- Ties a trainer's backrest post to a fixed cross bar behind it, so that the user can push with the legs.
- Datum: the axis of the cross bar, 34.9 mm across.
- Two plates stand up from the bar, 33 mm apart, with holes for M8 bolts 24 mm behind the datum, at 30.4 and 56.4 mm above it. The bolts are tightened hard.
- The post is 31.75 mm wide and leans back 15°. Its rear face is 241 mm ahead of the datum at 43.4 mm above it. The joint there is welded.
- Push along the stay: 1,200 N, and 2,000 N for a moment.
- The seat frame must come off for transport.
- Indoors; 120 a year.

The stay works mainly as a strut. A 50.8 x 31.75 mm box tube in S355 with 2.1 mm walls has about 325 mm² of section, and 203 mm² across the bolt holes, so 2,000 N is at most 10 MPa. The joints choose the tube. Its width equals the post's, so their side walls line up at the weld, and it drops between the plates with 0.6 mm to each side. Its depth has room for two bolts 26 mm apart, which also keep it from tipping.

Tightened bolts would crush a hollow tube. The holes are therefore 14.5 mm through both walls, for welded-in sleeves that take the clamping. About 5 mm of wall remains above and below the holes.

The tube is sawn to 283 mm along its axis. The front end is cut at 15° to lie flat on the leaning post, and the rear end is square. Drilling follows in a jig.

The part in CadQuery (millimetres):

```python
"""Back stay. z runs forward along its axis from the square rear end, 42 behind the cross bar's axis and 43.4 above it; x points down.
The constants give places in the trainer's own x (forward) and z (up), where the cross bar's axis is at (-555, 586)."""

from math import cos, radians, sin, tan
import cadquery as cq

TUBE = 34.925
HOOP_Z = 586
CROSS_H = 25.4


def along(origin, lean, length, ahead=0):
    """(x, z) at a length along a line that leans forward from upright, and a distance ahead of it."""
    s, c = sin(radians(lean)), cos(radians(lean))
    return origin[0] + length * s + ahead * c, origin[1] + length * c - ahead * s


def less(point, origin):
    return point[0] - origin[0], point[1] - origin[1]


BACK_ORIGIN = (-190, 460)
BACK_RECLINE = 15
BEAM_W = 31.75
BEAM_H = 50.8
BEAM_WALL = 2.1
STAY_REAR = -597
STAY_Z = HOOP_Z + TUBE / 2 + 0.5 + BEAM_H / 2
STAY_BOLT_X = -579
STAY_BOLT_PITCH = 26
SLEEVE_HOLE = 14.5
SIDES = (-1, 1)


def crossing(p, lean_p, q, lean_q):
    """How far along the first of two leaning lines they meet."""
    d = less(q, p)
    return (d[0] * cos(radians(lean_q)) - d[1] * sin(radians(lean_q))) / sin(radians(lean_p - lean_q))


BACK_AXIS = along(BACK_ORIGIN, -BACK_RECLINE, 0, -CROSS_H - BEAM_H / 2)
STAY_L = crossing((STAY_REAR, STAY_Z), 90, along(BACK_AXIS, -BACK_RECLINE, 0, -BEAM_H / 2), -BACK_RECLINE)

# The front end's mitre moves its cut toward +z on the +x side
mitre_rise = BEAM_H / 2 * tan(radians(BACK_RECLINE))

blank = (
    cq.Workplane("XZ", origin=(0, BEAM_W / 2, 0))
    .polyline([
        (-BEAM_H / 2, 0),
        (BEAM_H / 2, 0),
        (BEAM_H / 2, STAY_L + mitre_rise),
        (-BEAM_H / 2, STAY_L - mitre_rise),
    ])
    .close()
    .extrude(BEAM_W)
    .edges("|Z")
    .fillet(BEAM_WALL)
    .faces("<Z")
    .workplane(origin=(0, 0, 0))
    .rect(BEAM_H - 2 * BEAM_WALL, BEAM_W - 2 * BEAM_WALL)
    .cutThruAll()
)

result = (
    blank
    .copyWorkplane(cq.Workplane("XZ", origin=(0, -BEAM_W / 2, STAY_BOLT_X - STAY_REAR)))
    .pushPoints([(s * STAY_BOLT_PITCH / 2, 0) for s in SIDES])
    .hole(SLEEVE_HOLE)
)
```
